In a robot's wrist, the drive for the tool flange comes in along the bending axis: a belt pulley outside, a mitre gear inside, and this shaft between them.

Datum: wrist centre, positive towards the pulley.
- Small bearing, 4 x 9 x 4, fixed in the wrist from -12 to -16. It must not locate the shaft.
- Mitre gear: bore 6, back face at 16, M3 set screw at 12.3. A shim, 0.5 mm nominal, goes behind it to set the mesh.
- Bearing 8 x 16 x 5 from 44 to 49, held both ways in its housing. It locates the shaft, which is pushed in from the wrist side.
- Pulley, from 49 to 58: bore 8, round up to 51.5 and from there a D with a flat 0.5 mm deep, M3 set screw at 54.25.

Peak torque is 0.32 N m at up to 3500 rpm, with 50 N on the gear's teeth 7 mm from the centre. It runs in grease. 400 a year.

The shaft has one fixed point, the 8 mm bearing, and everything else is placed from there. A Ø10 collar runs from 16.5 to 44: one end presses on that bearing's inner ring, the other carries the gear's shim. So the shim alone sets this gear's place.

The far tip is Ø4 and slides in the small bearing. Its shoulder stops 0.5 mm short, which leaves room for heat and tolerances. The pulley end is Ø8, a light press in the bearing and a slide fit beyond it.

I turn the shaft from C45, 74 mm long, and mill two flats 0.5 mm deep, one for the gear's set screw and one for the D bore. At the gear's flat, where it is thinnest under torque, 0.32 N m gives about 10 MPa in shear. The tooth load bends it there with about 40 MPa, low for this steel.

CAD program (CadQuery, mm):

```python
"""Cross shaft."""

import cadquery as cq

K5_GRIP = 0.004
SLIDE_FIT, END_FLOAT = 0.02, 0.5  # a floating bearing's play in its H7 seat, and along it
BEARING = {"684": (4, 9, 4, 5.6), "688": (8, 16, 5, 10.6)}  # bore, outside, width, over the inner ring
FLANGE_THICK = 4
CAP_HUB = 6
SHAFT_D = 8
FLAT_DEPTH = 0.5
BELT_WIDTH = 6
PULLEY_SPARE = 1.5
PULLEY_BOSS = 1.5
MITRE_BACK = 16
MITRE_BORE = 6
MITRE_SCREW = 12.3
GEAR_SHIM = (MITRE_BORE + 0.1, 10, 0.5)
SHIM_SEAT = MITRE_BACK + GEAR_SHIM[2]
FORK_FLOOR = 39
WRIST_WALL_Y = 12
WRIST_PULLEY_Y = FORK_FLOOR + FLANGE_THICK + CAP_HUB
SHAFT_COLLAR = 10
SHAFT_SEAT = SHAFT_D + K5_GRIP
CROSS_Y = (WRIST_WALL_Y + BEARING["684"][2], WRIST_PULLEY_Y + PULLEY_BOSS + BELT_WIDTH + PULLEY_SPARE)
EDGE = 0.3


def mill_flat(d, z0, z1):
    """The flat for a set screw or a D bore, facing +x."""
    x = d / 2 - FLAT_DEPTH
    return cq.Workplane("XY", origin=(x, -d, z0)).box(d - x, 2 * d, z1 - z0, centered=False)


# Its collar runs from the gear's shim to the 688, and its tip floats in the 684.
tip_r = (BEARING["684"][0] - SLIDE_FIT / 2) / 2
gear_r = (MITRE_BORE - 0.02) / 2
collar_r = SHAFT_COLLAR / 2
seat_r = SHAFT_SEAT / 2
pulley_r = (SHAFT_D - 0.02) / 2

tip_start, end = -CROSS_Y[0], CROSS_Y[1]
tip_end = END_FLOAT - WRIST_WALL_Y
collar_end = WRIST_PULLEY_Y - BEARING["688"][2]

profile = [
    (0, tip_start),
    (tip_r - EDGE, tip_start),
    (tip_r, tip_start + EDGE),
    (tip_r, tip_end),
    (gear_r - EDGE, tip_end),
    (gear_r, tip_end + EDGE),
    (gear_r, SHIM_SEAT),
    (collar_r - EDGE, SHIM_SEAT),
    (collar_r, SHIM_SEAT + EDGE),
    (collar_r, collar_end - EDGE),
    (collar_r - EDGE, collar_end),
    (seat_r, collar_end),
    (seat_r, WRIST_PULLEY_Y - 0.25),
    (pulley_r, WRIST_PULLEY_Y + 0.25),
    (pulley_r, end - EDGE),
    (pulley_r - EDGE, end),
    (0, end),
]

result = (
    cq.Workplane("XZ")
    .polyline(profile)
    .close()
    .revolve(360, (0, 0, 0), (0, 1, 0))
    .cut(mill_flat(MITRE_BORE, MITRE_SCREW - 2.5, MITRE_SCREW + 2.5))
    .cut(mill_flat(SHAFT_D, WRIST_PULLEY_Y + 2, end + 1))
)
```
